The output flange of a small pneumatic rotary actuator carries a 2 kg tool and takes up to 5.6 N·m when the swing is stopped; 600 are needed a year, as light as practical. On its tool face, the datum for depths, it takes four No. 10-32 screws on a 59.5 mm circle, four 1/8 inch dowels on 46.5 and four No. 4-40 screws on 82.5, in four square rows. Below, it sits in a 20 x 27 x 4 bearing whose upper face is 6.9 deep, over a body with its rim at 3.15 and a 67.2 mm recess down to 6.9, and it is driven by a steel pinion pressed in from the tool face, whose 16-tooth head (module 0.8, shift 0.4, 15.04 over the tips, 11.44 at the roots) must land 6.9 deep while its 14.1 mm lower teeth, cut 0.08 thinner than the head's, pass through.

Aluminium 6061-T6 keeps the wrist's load down, and a round part with a bearing seat is turned from bar, then drilled, broached and hard anodised.

The rim is 88.9 mm across to hold the outer screw circle, and 2.8 thick, which leaves 0.35 over the body. That is too thin for tool screws, so a 66.4 mm boss drops into the recess and gives them 6.5 mm of thread, 0.4 clear of the floor.

The spline grips the pinion's flanks with 0.02 mm of interference and stays clear of its tips and roots. A 15.6 mm groove, 1.6 wide, gives the broach room to finish and separates the pressed spline from the bearing's seat. Below it the hub's 14.5 mm bore lets the lower teeth through but stops the head, on a ledge held to ±0.03 mm from the bearing shoulder. The hub is 20.003 mm, a light press in the inner ring.

CAD program (build123d, mm):

```python
"""Table, with its tool face up at z = 34.9; z = 0 is the underside of the actuator's body."""

from math import acos, cos, degrees, pi, radians, sin, tan
from build123d import *

INCH = 25.4
NO_4_40 = (2.84, INCH / 40, 2.25)
NO_10_32 = (4.83, INCH / 32, 4.1)
BODY_H = 31.75
LEAD_IN = 0.3
RECESS_Z = 28
UPPER_BEARING = (20, 27, 4, 22.4)  # 6704
TABLE_D = 88.9
TABLE_RIM = 2.8
TABLE_GAP = 0.35
TABLE_EDGE = 0.5
TABLE_UNDER_EDGE = 0.2
TABLE_Z = BODY_H + TABLE_GAP
HEIGHT = TABLE_Z + TABLE_RIM
BOSS_D = 66.4  # gives the tool screws their thread
BOSS_Z = 28.4
HUB_D = UPPER_BEARING[0] + 0.003  # the low end of k5: the pinion's grip, up in the plate, adds 0.004
HUB_Z = 23.8
DOWEL_D = 3.175
DOWEL_CIRCLE = 46.5
SCREW_CIRCLE = 59.5
TARGET_CIRCLE = 82.5
DOWEL_SINK = 3.5
SCREW_SINK = 5
TARGET_SINK = 3
ROWS = 4
SPLINE_MINOR_D = 11.7
SPLINE_MAJOR_D = 15.2
SPLINE_GRIP = 0.02  # each gap is this much narrower than the tooth pressed into it
SPLINE_RELIEF = 0.9  # degrees off each corner, for the pinion's root fillets
SPLINE_GROOVE = (15.6, 1.6)  # diameter, width: room for the broach, and it parts the spline from the bearing's seat
HUB_BORE_D = 14.5  # clear of the pinion
MODULE = 0.8
TEETH = 16
PRESSURE_ANGLE = 20
SHIFT = 0.4
PITCH_R = MODULE * TEETH / 2
HEAD_Z = RECESS_Z


def half_section(*corners):
    """Half of a round piece's section, from (diameter, z) corners."""
    with BuildSketch(Plane.XZ) as section:
        Polygon(*[(d / 2, z) for d, z in corners], align=None)
    return section.sketch


def flank(inner_r, outer_r, thinner=0):
    """Radius and half angle of points up one involute flank of the pinion."""
    alpha = radians(PRESSURE_ANGLE)
    base_r = PITCH_R * cos(alpha)
    at_base = (MODULE * (pi / 2 + 2 * SHIFT * tan(alpha)) - thinner) / (2 * PITCH_R) + tan(alpha) - alpha
    points = [(inner_r, degrees(at_base))]
    for share in (0, 0.15, 0.35, 0.55, 0.8, 1):
        r = base_r + share * (outer_r - base_r)
        roll = acos(base_r / r)
        points.append((r, degrees(at_base - tan(roll) + roll)))
    return points


def polar(r, angle):
    return r * cos(radians(angle)), r * sin(radians(angle))


def spline_outline():
    """The broached hole of the table: it grips the pinion by the flanks."""
    side = flank(SPLINE_MINOR_D / 2, SPLINE_MAJOR_D / 2, SPLINE_GRIP)
    side[0] = (side[0][0], side[0][1] + SPLINE_RELIEF)
    tooth = [(r, -a) for r, a in side] + side[::-1]
    return [polar(r, a + k * 360 / TEETH) for k in range(TEETH) for r, a in tooth]


shoulder_d = UPPER_BEARING[3]
groove_d, groove_w = SPLINE_GROOVE
with BuildPart() as table:
    revolve(half_section(
        (0, HEAD_Z + groove_w), (groove_d, HEAD_Z + groove_w), (groove_d, HEAD_Z), (HUB_BORE_D, HEAD_Z), (HUB_BORE_D, HUB_Z),
        (HUB_D - 2 * LEAD_IN, HUB_Z), (HUB_D, HUB_Z + LEAD_IN), (HUB_D, RECESS_Z),
        (shoulder_d, RECESS_Z), (shoulder_d, BOSS_Z), (BOSS_D - 2 * LEAD_IN, BOSS_Z), (BOSS_D, BOSS_Z + LEAD_IN),
        (BOSS_D, TABLE_Z), (TABLE_D - 2 * TABLE_UNDER_EDGE, TABLE_Z), (TABLE_D, TABLE_Z + TABLE_UNDER_EDGE),
        (TABLE_D, HEIGHT - TABLE_EDGE), (TABLE_D - 2 * TABLE_EDGE, HEIGHT), (0, HEIGHT)), Axis.Z)
    with BuildSketch(Plane.XY.offset(HEAD_Z)):
        Polygon(*spline_outline(), align=None)
    extrude(amount=HEIGHT - HEAD_Z, mode=Mode.SUBTRACT)

    # tool face: 1/8 inch dowels, No. 10-32 tool screws to 6 deep, No. 4-40 sensor targets
    with Locations((0, 0, HEIGHT)):
        for circle, d, sink in ((DOWEL_CIRCLE, DOWEL_D, DOWEL_SINK), (SCREW_CIRCLE, NO_10_32[0], SCREW_SINK), (TARGET_CIRCLE, NO_4_40[0], TARGET_SINK)):
            with PolarLocations(circle / 2, ROWS):
                CounterSinkHole(d / 2, sink / 2, HEIGHT - HUB_Z, 90)

result = table.part
```
